This member ties the two legs of a lower suspension arm together near its inner end, and passes on part of the damper's force.

Interfaces, measured from the arm's centreline:
- The legs are round steel tubes, 22 mm in diameter. Where this member meets them their axes are 57.9 mm either side, and each converges at 15° toward the wheel.
- Two upright plates, 4.8 mm thick, carry the damper between them. Their middles are 14.6 mm either side. They end at the height of this member's axis, and will be notched to sit on its top and its wheel side.
- The damper's eye, 28 mm in diameter, sits 43 mm further toward the wheel and 24 mm higher.

In a full bump each plate presses on the member with 1.3 kN. The arm works outdoors among stones and is welded and painted as a whole. The yearly need is 360.

Two plates load a short beam between two legs. The lever from a leg's axis to the nearer plate is 57.9 - 14.6 = 43.3 mm, so 1.3 kN gives 56 N m if I count the ends as free to turn.

A round S355 tube of 18 × 2.5 mm has a section modulus of 417 mm³, which puts the stress at 135 MPa. Round suits the job, because the force comes partly down and partly along the arm, and because the plates then need only a plain round notch. They are set down on the tube and welded along the notch's arc, 16 mm long, on both faces.

Its radius of 9 mm keeps it well clear of the damper's eye. It is also thinner than the legs it lands on, so its weld stays on their sides.

The tube is sawn and notched at both ends to 22 mm. The notches lean 15° in opposite senses, as the legs converge. Between the legs' axes it spans 115.8 mm, and the close fit sets their spacing in the jig.

CAD program (build123d, mm):

```python
"""Long cross tube. It lies along x from one leg's axis to the other's, so the arm's centreline crosses it at half its length. The wheel is toward -y."""

from math import radians, tan
from build123d import *

ARM_SPREAD = 78
ARM_SPLAY = 15
ARM_TUBE, CROSS_TUBE, ARM_WALL, CROSS_AT = 22, 18, 2.5, (75, 165)


def holes(places, diameter, reach=15):
    """Holes at these places, reach to either side."""
    with Locations(*places):
        Cylinder(diameter / 2, 2 * reach, mode=Mode.SUBTRACT)


arm_spread = lambda station: ARM_SPREAD - station * tan(radians(ARM_SPLAY))
diameter = CROSS_TUBE
length = 2 * arm_spread(CROSS_AT[0])
mate = ARM_TUBE
splays = (ARM_SPLAY, -ARM_SPLAY)

with BuildPart() as part:
    with BuildSketch(Plane.YZ):
        Circle(diameter / 2)
        Circle(diameter / 2 - ARM_WALL, mode=Mode.SUBTRACT)
    extrude(amount=length)
    holes([Pos(x, 0, 0) * Rot(0, 0, splay) * Rot(90, 0, 0) for x, splay in zip((0, length), splays)], mate, diameter)

result = part.part
```
